A rack rail slides in between the posts from the front, and is then bolted to the rear post's rear face. The piece wanted is the folding ear that makes this possible. The datum is its pivot axis, which stands upright in the rack.

- Rail end: two cheeks, 34.2 mm apart inside, with M5 pivot screws and lock nuts. A wave washer, 0.7 mm when squeezed, goes inside each cheek. The rail's web lies 10.3 mm inward of the axis.
- Post: rear face 7.2 mm behind the axis. Two holes 31.75 mm apart, 14.55 mm outward, for M5 or M6 screws. The post's edge is 7 mm outward.
- Folded rearward, the ear must stay within that edge.
- Height limit 43.66 mm.
- Load: 36 N along the pivot axis, without permanent set.
- Indoors, dry. We need 40,000 a year.

Folding decides the shape. The ear is a T-shaped plate with two lugs bent forward to the pivot, in 1.5 mm galvanised steel from a progressive die.

The lugs measure 32.8 mm overall, which leaves 0.7 mm a side for the squeezed washers. They are rounded at 4.5 mm. The plate's outer face is 8.7 mm behind the axis, so the heel sweeps 9.8 mm and clears the rail's web by 0.5 mm. Folded rearward, the lugs are the part standing farthest outward, 2.5 mm inside the post's edge.

The wings start 7 mm outward, at the post's edge, and are 43.4 mm high. Their holes are 6.6 x 10 mm, long across the rack, to take up error in post spacing.

Round reliefs of 2.5 mm part lugs from wings, so the bends don't tear. The pivot holes end 3.1 mm from the bends, about two thicknesses, and stay round.

If one lug takes the whole 36 N, its bend sees 36 x 8 mm on a 9 x 1.5 mm section, 85 MPa.

The model, in CadQuery:

```python
"""Rear ear, about its pivot axis: x runs along it, upright in the rack, -y to the rear and +z outward."""

import cadquery as cq

RACK_PITCH, RACK_SPAN = 15.875, 465.1
CHASSIS_W = 428  # a short 1U body; with its rails it is 447.8 at most, in the posts' opening of 450
RACK_HOLE = 6.6  # for M5 or M6 rack screws
EAR_W = 43.4  # within a 1U panel of 43.66
EAR_T, EAR_R = 1.5, 1.5  # sheet and inside bend radius
HOLE_Z = (RACK_SPAN - CHASSIS_W) / 2 - EAR_T
CORNER = 1.5
T = 1.2
CHANNEL_W = 40
SLIDE_T = 1.5
PLAY = 0.2  # a side, between the rail's channel and its slide
SLIDE_W = CHANNEL_W - 2 * (T + PLAY)
PIVOT_Z = 2.5
PIVOT_HOLE = 5.2
WASHER_GAP = 0.7
LUG_X = SLIDE_W / 2 - SLIDE_T - WASHER_GAP  # outer face of a lug
LUG_R = 4.5
PLATE_Y = 7.2  # inner face of the plate, which lies on the rear post's rear face
NECK_W = 2 * (LUG_X - EAR_T - EAR_R)  # the flat between the lugs
WING_FROM, WING_TO, REAR_SLOT = 7, 23, 10

inside = (
    cq.Workplane("XY", origin=(0, -PLATE_Y, 0))
    .box(2 * (LUG_X - EAR_T), PLATE_Y + EAR_W, EAR_W, centered=(True, False, True))
    .edges("|Z and <Y")
    .fillet(EAR_R)
)
pivot = cq.Workplane("YZ").circle(PIVOT_HOLE / 2).extrude(EAR_W / 2, both=True)
lugs = (
    cq.Workplane("YZ")
    .moveTo(-PLATE_Y - EAR_T, -LUG_R)
    .lineTo(0, -LUG_R)
    .threePointArc((LUG_R, 0), (0, LUG_R))
    .lineTo(-PLATE_Y - EAR_T, LUG_R)
    .close()
    .extrude(LUG_X, both=True)
    .edges("|Z and <Y")
    .fillet(EAR_R + EAR_T)
    .cut(inside)
    .cut(pivot)
)

slots = (
    cq.Workplane("XZ", origin=(0, -PLATE_Y, 0))
    .pushPoints([(s * RACK_PITCH, HOLE_Z - PIVOT_Z) for s in (-1, 1)])
    .slot2D(REAR_SLOT, RACK_HOLE, 90)
    .extrude(EAR_T)
)
wing = (
    cq.Workplane("XZ", origin=(0, -PLATE_Y, 0))
    .center(0, (WING_FROM + WING_TO) / 2)
    .rect(EAR_W, WING_TO - WING_FROM)
    .extrude(EAR_T)
    .edges("|Y")
    .fillet(CORNER)
    .cut(slots)
)

# bend reliefs
RELIEF_X = NECK_W / 2 - (WING_FROM - LUG_R) / 2
RELIEF_Z = (LUG_R + WING_FROM) / 2
neck = (
    cq.Workplane("XZ", origin=(0, -PLATE_Y, 0))
    .moveTo(-NECK_W / 2, 0)
    .lineTo(NECK_W / 2, 0)
    .lineTo(NECK_W / 2, LUG_R)
    .threePointArc((RELIEF_X, RELIEF_Z), (NECK_W / 2, WING_FROM))
    .lineTo(-NECK_W / 2, WING_FROM)
    .threePointArc((-RELIEF_X, RELIEF_Z), (-NECK_W / 2, LUG_R))
    .close()
    .extrude(EAR_T)
)

result = lugs.union(wing.union(neck))
```
